The sweeping roller of a floor robot is driven from one end. This part holds the motor and gears there, and mounts them on the plastic brush housing.

Datum: roller axis at the housing's outer end face; y back, z up, x outward. The housing has a slot 15.8 wide on the axis, open downward, and pilot holes of 1.75 at (−10.5, 29.4) and (18.3, 25.4).

The motor's axis is (5.2, 38.2), its face at x 0 and its body above the housing: boss 10, two M2.5 holes 16 apart. Gears turn on 2 × 14 pins, from x 1 to 15, at (6.2, 16.9) and (2.5, 27.1), with radii 7.6 and 8.4; the output gear has 11.6. Its shaft needs a keyed 8 × 11 × 3 bush, outer face at x 2.5. A lid closes the box at x 13.5.

Output: 1,300 rpm, 0.14 N m peak, in dust and hair. It must be testable before mounting. 200,000 a year.

Testing before mounting means the box needs two kinds of screws. Two lower lugs have pilot holes and hold the lid on their own. The two upper lugs are cored right through, from 2.65 mm down to 2.4 mm, so long screws can later clamp lid and case to the housing.

The bush sits in a 15.2 mm boss that stands 1.5 mm out of the mounting face. It enters the housing's 15.8 mm slot with 0.3 mm to spare on each side, so it doesn't locate the gearbox. The upper screws do, both fore and aft and in height: a 2.2 mm screw has under 0.1 mm of play all round at the narrow end of its hole. They sit 29 mm apart and some 27 mm above the shaft, which can thus stray by about 0.2 mm. The roller has no other bearing at this end: its drive socket rides on the shaft's coupler and follows it without adjustment. Over the 150 mm to the far bearing, 0.2 mm tilts the roller by less than 0.1°, which the play in the socket allows.

A floor of 2.5 mm carries the motor face and the pin sockets, which are 1.55 mm deep. The wall, 2 mm thick at the floor and 1.7 mm at the rim, follows the gears closely. It is moulded in PC-ABS, stiff enough to keep the gear centres. The open side faces the lid, so motor, pins and gears all drop in from there or from the back, and the mould needs no slides.

CAD program (FreeCAD, mm):

```python
"""Roller case. Its x, y and z are the brief's y, z and x; the origin is the same."""

import math

import FreeCAD as App
import Part
from FreeCAD import Vector

DRAFT = 0.6
THIN_COVE = 0.8
GATE_SINK = 0.6
SMALL_PILOT, SMALL_CLEAR, SMALL_BOSS_D = 1.75, 2.4, 5.2  # for 2.2 thread-forming screws
LEAD_IN = 0.3  # chamfer of journals and seats
SIDES = (1, -1)  # for the motor's two screws, on either side of its axis
SHIFT = 0.3
PINION, CLUSTER_PINION = (0.5, 14), 12  # module and teeth; teeth
FIRST_GEAR = (0.5, 32)  # wheel's module and teeth
IDLER = (0.6, 24)
OUTPUT = (0.6, 36)
CASE_FLOOR = 2.5
CASE_RIM = 13.5
CASE_WALL = 2
GEAR_PIN_D = 2
PIN_SOCKET = 1.55
GEAR_HUB_D, GEAR_GATE_R = 4.4, 2.8  # the gears on pins are gated beside the hub
BUSH = (8, 11, 3)  # bore, outside, length
BUSH_KEY = (2, 0.6)
MOTOR_BOSS, MOTOR_PITCH, MOTOR_SCREW = 10, 16, 2.5
# From the output back to the motor: module, teeth of the driven wheel, teeth of its driver
MESHES = [(*OUTPUT, IDLER[1]), (*IDLER, CLUSTER_PINION), (*FIRST_GEAR, PINION[1])]
WAYS = (70, 110, 76)
LUGS = ((0, 205), (0, -25), (2, 170), (2, -6))
ORIGIN = [(0, 0)]


def polar(r, angle, about=(0, 0)):
    return about[0] + r * math.cos(math.radians(angle)), about[1] + r * math.sin(math.radians(angle))


def narrowing(z0, z1):
    return abs(z1 - z0) * math.tan(math.radians(DRAFT))


def discs(points, d, z0, z1):
    """Discs drawn from z0 to z1, narrowing toward z1 by the draft."""
    way = Vector(0, 0, math.copysign(1, z1 - z0))
    return [Part.makeCone(d / 2, d / 2 - narrowing(z0, z1), abs(z1 - z0), Vector(x, y, z0), way) for x, y in points]


def straight_discs(points, d, z0, z1):
    return [Part.makeCylinder(d / 2, z1 - z0, Vector(x, y, z0)) for x, y in points]


def hull(circles, by, z):
    """The outline that a belt would take round circles (centre, radius)."""
    def reach(circle, a):
        return circle[0][0] * math.cos(a) + circle[0][1] * math.sin(a) + circle[1]

    runs = []
    for one in circles:
        for two in circles:
            (p, r), (q, s) = one, two
            if math.dist(p, q) > abs(r - s):
                a = math.atan2(q[1] - p[1], q[0] - p[0]) - math.acos((r - s) / math.dist(p, q))
                if all(reach(circle, a) < reach(one, a) + 1e-6 for circle in circles):
                    runs.append((math.degrees(a) % 360, one, two))
    runs.sort()
    edges = []
    for (a, (p, r), (q, s)), (b, _, _) in zip(runs, runs[1:] + runs[:1]):
        start, end = polar(r + by, a, p), polar(s + by, a, q)
        edges.append(Part.LineSegment(Vector(*start, z), Vector(*end, z)).toShape())
        edges.append(Part.makeCircle(s + by, Vector(*q, z), Vector(0, 0, 1), a, a + (b - a) % 360))
    return Part.Wire(edges)


def drawn_hull(circles, by, z0, z1):
    """The hull drawn from z0 to z1, narrowing toward z1 by the draft."""
    return Part.makeLoft([hull(circles, by, z0), hull(circles, by - narrowing(z0, z1), z1)], True, True)


def seat(d, mouth, floor, at=(0, 0)):
    """A round seat going down from its mouth, with a lead-in."""
    return [
        Part.makeCylinder(d / 2, mouth - floor, Vector(*at, floor)),
        Part.makeCone(d / 2, d / 2 + LEAD_IN, LEAD_IN, Vector(*at, mouth - LEAD_IN)),
    ]


def tip_r(module, teeth, shift):
    return module * (teeth / 2 + 1 + shift)


def gear_axes():
    axes = [(0, 0)]
    for (module, driven, driver), way in zip(MESHES, WAYS):
        axes.append(polar(module * (driven + driver) / 2, way, axes[-1]))
    return axes


def case_circles():
    """The room that each gear and the motor's screws need."""
    shifts = [SHIFT, -SHIFT, -SHIFT]
    radii = [tip_r(module, teeth, shift) + 0.8 for (module, teeth, _), shift in zip(MESHES, shifts)]
    return list(zip(gear_axes(), radii + [MOTOR_PITCH / 2 + MOTOR_SCREW + 0.7]))


def lugs():
    circles = case_circles()

    def reach(axis, way):
        x, y = polar(1, way)
        return max((c[0] - axis[0]) * x + (c[1] - axis[1]) * y + r for c, r in circles)

    return [polar(reach(circles[k][0], way) + CASE_WALL + 0.8, way, circles[k][0]) for k, way in LUGS]


def motor_screws():
    return [polar(MOTOR_PITCH / 2, WAYS[-1] + 90 * s, gear_axes()[-1]) for s in SIDES]


def pin_socket(mouth, at):
    """A gear bears on the rim of its pin's socket."""
    gate = straight_discs([at], 2 * GEAR_GATE_R + 1.6, mouth - GATE_SINK, mouth)[0]
    hub = straight_discs([at], GEAR_HUB_D, mouth - GATE_SINK, mouth)[0]
    return seat(GEAR_PIN_D + 0.05, mouth, mouth - PIN_SOCKET, at) + [gate.cut(hub)]


def gear_case():
    """Floor, wall, screw lugs, pin sockets and motor face."""
    circles, axes = case_circles(), gear_axes()
    body = drawn_hull(circles, CASE_WALL, 0, CASE_RIM)
    body = body.multiFuse(discs(lugs(), SMALL_BOSS_D + 0.3, 0, CASE_RIM)).removeSplitter()

    room = drawn_hull(circles, 0.12, CASE_RIM, CASE_FLOOR)
    floor_edges = [e for e in room.Edges if abs(e.CenterOfMass.z - CASE_FLOOR) < 0.01]
    body = body.cut(room.makeFillet(THIN_COVE, floor_edges))

    # Holes for thread-forming screws, wider by 0.1 at the mouth
    holes = discs(lugs()[:2], SMALL_PILOT + 0.1, CASE_RIM, CASE_FLOOR)
    for axis in axes[1:-1]:
        holes += pin_socket(CASE_FLOOR, axis)
    holes += straight_discs(axes[-1:], MOTOR_BOSS + 0.2, 0, CASE_FLOOR)
    holes += straight_discs(motor_screws(), MOTOR_SCREW + 0.2, 0, CASE_FLOOR)
    for hole in holes:
        body = body.cut(hole)
    return body


def bush_key(z0, z1, play=0):
    r, (width, height) = BUSH[1] / 2, BUSH_KEY
    return Part.makeBox(width + 2 * play, height + play + 0.6, z1 - z0, Vector(-width / 2 - play, r - 0.6, z0))


def bush_seat(body, z0):
    """A seat that the bush enters at z0, with a shoulder to stop on."""
    bore, outside, length = BUSH
    end = z0 - length - 1
    body = body.fuse(discs(ORIGIN, outside + 4.2, z0, end)[0]).removeSplitter()
    holes = seat(outside - 0.09, z0, z0 - length)
    holes.append(bush_key(z0 - length, z0, 0.1))
    holes += straight_discs(ORIGIN, bore + 0.6, end, z0)
    for hole in holes:
        body = body.cut(hole)
    return body


case = gear_case()
for hole in discs(lugs()[2:], SMALL_CLEAR + 0.25, CASE_RIM, 0):  # these two screws go on into the housing
    case = case.cut(hole)
case = bush_seat(case, CASE_FLOOR)

result = case.removeSplitter()
Part.show(result)
```
